Lower plate of the hinged gate in a ring that clamps a casing. Walls join it to a like plate 81 mm above.

Datum: ring centre, seen from above, gate towards −y, in mm.
- Clamp: four M20 bolts, 75 mm from (0, −632) along x and y.
- Latch: a 24.7 mm pin at (555, −263).
- Hinge arm: six M12 screws. Along the 210° direction they lie 550 and 675 out, at −66, −22 and 22 to the left.
- The frame ends on two lines with normals at 60° and 120°, 96 from the centre. Clear both, but stop on the first, beside the latch.
- A hand must reach hose joints near (−125, −580) from below.
- Stay between 440 and 840 from the centre.
- This plate's share: 20.5 kN outward at the clamp, held at latch and hinge, 1,309 apart.
- Seawater; 12 a year.

The plate is a beam between hinge and latch, so its depth matters more than its thickness. I cut it from 15 mm S355, which welds well to the walls, and make it 207 mm deep at the clamp. There the bending is 6.6 kN m, and the section less two 22 mm bolt holes sees about 92 MPa.

The outline is all straight sides, so the walls can be simple bent strips. Both ends stop 2 mm short of the frame. Beside the latch a land 30 mm wide bridges that gap and stops the gate where the pin's hole lines up. The 25 mm hole is reamed after welding, with the gate shut against this land.

A 90 mm hole at (−155, −593) lets a hand in to the hose joints. It lies near the middle of the plate's depth, where bending stress is low. The hinge screws are countersunk, so their heads stay flush underneath.

CAD program (build123d, mm):

```python
"""Gate bottom."""

import math
from build123d import *

CLEAR = {6: 6.6, 8: 9, 10: 11, 12: 13.5, 20: 22}  # clearance holes
SINK = 26.9  # countersink for ISO 10642 M12


def polar(angle, u, v=0):
    """The point u out along that angle and v to the left of it."""
    c, s = math.cos(math.radians(angle)), math.sin(math.radians(angle))
    return (u * c - v * s, u * s + v * c)


def corner(a, b):
    """Where two sides meet. A side is the angle of its normal and its distance from the origin."""
    turn = math.radians(b[0] - a[0])
    return polar(a[0], a[1], (b[1] - a[1] * math.cos(turn)) / math.sin(turn))


def corners(sides, closed=True):
    return [corner(a, b) for a, b in zip(sides, sides[1:] + sides[:closed])]


def four(x, y):
    return [(x, y), (-x, y), (-x, -y), (x, -y)]


PLATE = 15
IN_LONG, IN_SHORT, IN_GATE = 485, 505, 530  # the opening: a hexagon with its corners cut off
OUT_LONG, OUT_SHORT, OUT_CROWN = 685, 712, 737
HINGE_FLARE = 606
SEAM, SEAM_GAP = 95, 2
GATE_SIDES = [(120, SEAM - SEAM_GAP / 2), (240, HINGE_FLARE), (210, OUT_SHORT), (240, OUT_LONG), (270, OUT_CROWN), (300, OUT_LONG),
              (330, OUT_SHORT), (60, SEAM - SEAM_GAP / 2), (330, IN_SHORT), (300, IN_LONG), (270, IN_GATE), (240, IN_LONG), (210, IN_SHORT)]
HAND_HOLE = 90
HAND_HOLE_AT = (220, 155)
HINGE_SIDE, LATCH_SIDE = 210, 330
SHUT_STOP_W = 30  # a land on the gate's lower plate bridges the seam beside the latch, and stops the gate there
GATE_ROWS = (550, 675)
TONGUE_SCREWS = [(u, v) for u in GATE_ROWS for v in (-66, -22, 22)]
LATCH_UV = (612, 50)
LATCH_D = 25
LATCH = polar(LATCH_SIDE, *LATCH_UV)
CLAMPS = [(30, 356), (150, 356), (270, 373)]  # angle, and distance of the nose from the centre
CLAMP_BOLTS = [(259 + x, y) for x, y in [(75, 0), (0, 75), (-75, 0), (0, -75)]]
DOWN = (Align.CENTER, Align.CENTER, Align.MAX)
PZ = (0, 0, 1)
NZ = (0, 0, -1)


def facing(normal, points):
    """Places on a face with that outward normal."""
    return Locations(*[Plane(p, z_dir=normal).location for p in points])


def beneath(points, z=0):
    return facing(NZ, [(x, y, z) for x, y in points])


def hole(d, depth):
    Cylinder(d / 2, depth, align=DOWN, mode=Mode.SUBTRACT)


def countersunk(depth):
    hole(CLEAR[12], depth)
    Cone(CLEAR[12] / 2, SINK / 2, (SINK - CLEAR[12]) / 2, align=DOWN, mode=Mode.SUBTRACT)


def outline(points, radius=0, plane=Plane.XY):
    with BuildSketch(plane) as shape:
        with BuildLine():
            Polyline(*points, close=True)
        make_face()
        if radius:
            fillet(shape.vertices(), radius)
    return shape.sketch


def clamp_bolts(clamps):
    return [polar(angle, nose + x, y) for angle, nose in clamps for x, y in CLAMP_BOLTS]


TONGUE_HOLES = [polar(HINGE_SIDE, *p) for p in TONGUE_SCREWS]
HAND_HOLES = [polar(CLAMPS[k][0], CLAMPS[k][1] + HAND_HOLE_AT[0], way * HAND_HOLE_AT[1]) for k, way in [(0, 1), (1, -1), (1, 1), (2, -1)]]

with BuildPart() as plate:
    extrude(outline(corners(GATE_SIDES), 3), PLATE, dir=PZ)
    extrude(outline([polar(LATCH_SIDE, LATCH_UV[0] + u, SEAM - SEAM_GAP / 2 + v) for u, v in four(SHUT_STOP_W / 2, SEAM_GAP)]), PLATE, dir=PZ)
    with beneath(TONGUE_HOLES):
        countersunk(PLATE)
    for d, points in [(CLEAR[20], clamp_bolts(CLAMPS[2:])), (LATCH_D, [LATCH]), (HAND_HOLE, HAND_HOLES[3:])]:
        with beneath(points):
            hole(d, PLATE)

result = plate.part
```
